In a wafer scrubber's cassette lift, two M8 inductive sensors watch for the ends of the carriage's 150 mm travel, and this part on the aluminium carriage is what they see. Heights count from the carriage's underside: the upper sensor's axis is at 9.5 when the carriage is at its top stop, the lower one's at 2.5 when it is at its bottom stop, and each should switch about 2.5 mm before its stop. The sensors' faces are flush with a post 25.4 wide that stands 2.3 from the carriage's flat side, and that side has two M3 threads 6 up, 28 and 37 to one side of the sensors' line; the lift runs at 8 mm/s in dry cleanroom air, and 160 pieces are needed a year.

The sensors are inductive, so the flag is mild steel: they see it at their full range, and aluminium only much closer. It is laser cut from 1.52 mm sheet and zinc plated against rust. Lying flat on the carriage, it leaves 2.3 - 1.52 = 0.8 mm to the sensors.

It is 12 high, level with the carriage's underside. Its upper edge is then 12 - 9.5 = 2.5 above the upper sensor's axis at the top stop, and its lower edge 2.5 below the other's at the bottom stop, so one plain strip gives both switching points.

The strip is 50 long and runs 7 past the sensors' line, which covers their 8 mm faces. The other end reaches out to the two M3 screws. Their heads stand 1.65 proud, more than the 0.8 gap, so they must pass beside the post and not in front of it.

The model, in CadQuery:

```python
"""Limit flag. Steel, which the inductive sensors see at their full range: it passes them at 0.8."""

import cadquery as cq

SKIN = 1.52
CLEAR = {3: 3.4, 4: 4.5, 5: 5.5, 6: 6.6, 8: 9}
FLAG, FLAG_SCREWS = ((-43, 7), (0, 12)), [(-37, 6), (-28, 6)]

(y0, y1), (z0, z1) = FLAG

result = (
    cq.Workplane("YZ")
    .center((y0 + y1) / 2, (z0 + z1) / 2)
    .rect(y1 - y0, z1 - z0)
    .extrude(SKIN)
    .edges("|X")
    .fillet(1.5)
    .cut(cq.Workplane("YZ").pushPoints(FLAG_SCREWS).circle(CLEAR[3] / 2).extrude(SKIN))
)
```
